This plate is the chassis of a 35 kg bench instrument. Datum: x rearward, y left, in mm.

- Feet: M8 studs at (98, 186), (98, -404), (-305, 191), (-305, -409); M6 at (210, ±38).
- Tower frame, ending at x = 105: M6 at x 34 and 90, y ±68.
- Deck support: M5 at x -234.5 and -10.3, y 0 and 155.
- Shell, inside its rim: x -381 (bow radius 1,400) to 124; half-width 323 at the rear about y = -109, splayed 3°, corners 36; rear wall notched from below, 226 wide about y = 0. M4 at x 49.3, -50.7, -270.7, y = -109 ± 317.2, 322.5, 334.
- Rear cover: inner radius 128 about (80, 0); foot notched 94 wide about y = 0.
- Service openings: 354 x 250 at (-85, -240), 164 x 180 at (-123, 80); lids screwed 7 outside their edges.
- M4 for brackets: (172, ±33), (169, ±51.4); earth studs: (142, ±75), (-40, -400); cord clip: (104, -45).
- Tipping puts 343 N on the M6 feet.
- 150 a year.

The plate has to tie six feet, a tower and a shell together, and still open widely for service. I cut it by laser from 8 mm aluminium 5052-H32; holes and threads are drilled in a jig.

The thickness gives the M8 feet one diameter of thread, and lets M4 screws hold without nuts.

At the point of tipping, the plate behind the frame bends with 343 x 105 = 36 N m. Behind the shell 220 mm of width remain, so the stress is at most 36,000/(220 x 8²/6) = 15 MPa.

The outline stays 0.6 mm inside shell and rear cover, so both slip over it. The M6 feet lie outside the round, so each gets an ear 16 mm wide. The 220 mm tail passes through the shell's notch with 3 mm a side, and the ears through the cover's with 1 mm. The openings have 10 mm corners. Between them a bridge of 105 mm remains.

CAD program (OpenSCAD, mm):

```openscad
// Floor plate.

$fn = 96;

SLOPE = 18;
BASE_Y = -109;
BASE_FRONT = -385;
BASE_REAR = 128;
HALF_REAR = 327;
BOW_R = 1400;
SPLAY = 3;
CORNER_R = 40;
RIM_WALL = 3.8;
LAND = 3;
FLOOR_T = 8;
FLOOR_GAP = 0.6;
TAIL_HALF = 110;
FOOT = [38, 8];  // diameter and thread
FEET = [for (p = [[98, 295], [-305, 300]], side = [-1, 1]) [p[0], BASE_Y + side * p[1]]];
// on two ears of the floor plate, against tipping rearward
TAIL_FOOT = [25, 6];
TAIL_FEET = [for (side = [-1, 1]) [210, side * 38]];
EAR_W = 16;
// bonded screw blocks
BOSS = [20, 30, 20];
BOSS_XS = [50, -50, -270];
// service openings in the floor
SUPPLY_HATCH = [354, 250];
SUPPLY_HATCH_AT = [-85, -240];
DRIVER_HATCH = [164, 180];
HATCH_LAP = 14;
HATCH_R = 10;
SHEET = 2;
HAT_U = [-230, -30];
HAT_FOOT = 26;
HAT_SCREW_YS = [0, 155];
TOWER_X = 80;
TOWER_R = 130;
SKIN = 2;
LUG_ANGLE = 30;
LUG_FOOT = 32;
FRAME_SCREWS = [for (x = [34, 90], y = [-68, 68]) [x, y]];
INLET_X = 200;
BRACKET_FOOT = 36;
DRIVER_AT = [-123, 80];
EARTH_AT = [142, 75];
BOND_AT = [142, -75];
PANEL_BOND_AT = [-40, -400];
FLOOR_STUDS = [EARTH_AT, BOND_AT, PANEL_BOND_AT];
MAINS_POST = [4.2, 3, 20];
MAINS_CLIPS = [[104, -45]];  // on the floor plate by the inlet
M6_HOLE = 6.6;

// On the outside of the base's right (-1) or left (1) wall, at the rim.
function wall_point(side, x) =
    [x, BASE_Y + side * (HALF_REAR + (BASE_REAR - x) * tan(SPLAY))];

function grid(size, at = [0, 0]) =
    [for (i = [-1, 1], j = [-1, 1]) at + [i * size[0] / 2, j * size[1] / 2]];

BOSS_HOLES = [for (side = [-1, 1], x = BOSS_XS)
    wall_point(side, x)
        + (RIM_WALL + 0.1 + BOSS[0] / 2) * [-sin(SPLAY), -side * cos(SPLAY)]];
HAT_CORNERS = [for (u = HAT_U) u * cos(SLOPE) + (LAND + SHEET / 2) * sin(SLOPE)];
HAT_SCREWS = [for (i = [0, 1], y = HAT_SCREW_YS)
    [HAT_CORNERS[i] + (2 * i - 1) * (HAT_FOOT - 9), y]];
LUG_SCREW_R = TOWER_R - SKIN - 0.2 + 7 - LUG_FOOT;
LUG_SCREWS = [for (a = [-LUG_ANGLE, LUG_ANGLE])
    [TOWER_X + LUG_SCREW_R * cos(a), LUG_SCREW_R * sin(a)]];
BRACKET_SCREWS = [for (y = [-33, 33]) [INLET_X - BRACKET_FOOT + 8, y]];
SUPPLY_HATCH_SCREWS = [for (i = [-1, 0, 1], j = [-1, 1])
    SUPPLY_HATCH_AT + [i * (SUPPLY_HATCH[0] + HATCH_LAP) / 2,
                       j * (SUPPLY_HATCH[1] + HATCH_LAP) / 2]];
DRIVER_HATCH_SCREWS = grid([for (side = DRIVER_HATCH) side + HATCH_LAP], DRIVER_AT);
HATCH_SCREWS = concat(SUPPLY_HATCH_SCREWS, DRIVER_HATCH_SCREWS);

module holes(places, d) {
    for (p = places)
        translate(p) circle(d = d);
}

// The base's outline at its rim: bowed front, splayed sides, round corners.
module base_plan(inset) {
    run = BASE_REAR - BASE_FRONT;
    half_front = HALF_REAR + (run + 10) * tan(SPLAY);
    offset(r = CORNER_R - inset)
        offset(delta = -CORNER_R)
            intersection() {
                translate([BASE_REAR, BASE_Y])
                    polygon([[0, -HALF_REAR], [0, HALF_REAR],
                             [-run - 10, half_front], [-run - 10, -half_front]]);
                translate([BASE_FRONT + BOW_R, BASE_Y])
                    circle(BOW_R, $fn = 1440);
            }
}

module tail_plan() {
    translate([TOWER_X, 0])
        intersection() {
            circle(TOWER_R - SKIN - FLOOR_GAP, $fn = 360);
            square([2 * TOWER_R, 2 * TAIL_HALF], center = true);
        }
    for (p = TAIL_FEET)
        hull()
            for (x = [-2 * EAR_W, 0])
                translate(p + [x, 0]) circle(d = EAR_W);
}

module hatch(size, at) {
    translate(at)
        offset(r = HATCH_R)
            square([size[0] - 2 * HATCH_R, size[1] - 2 * HATCH_R], center = true);
}

linear_extrude(height = FLOOR_T)
    difference() {
        union() {
            tail_plan();
            base_plan(RIM_WALL + FLOOR_GAP);
        }
        hatch(SUPPLY_HATCH, SUPPLY_HATCH_AT);
        hatch(DRIVER_HATCH, DRIVER_AT);

        holes(FEET, FOOT[1]);
        holes(TAIL_FEET, TAIL_FOOT[1]);
        holes(FRAME_SCREWS, M6_HOLE);
        holes(HAT_SCREWS, 5.5);
        holes(BOSS_HOLES, 4.5);
        holes(MAINS_CLIPS, MAINS_POST[0]);
        holes(concat(FLOOR_STUDS, HATCH_SCREWS, BRACKET_SCREWS, LUG_SCREWS), 4);
    }
```
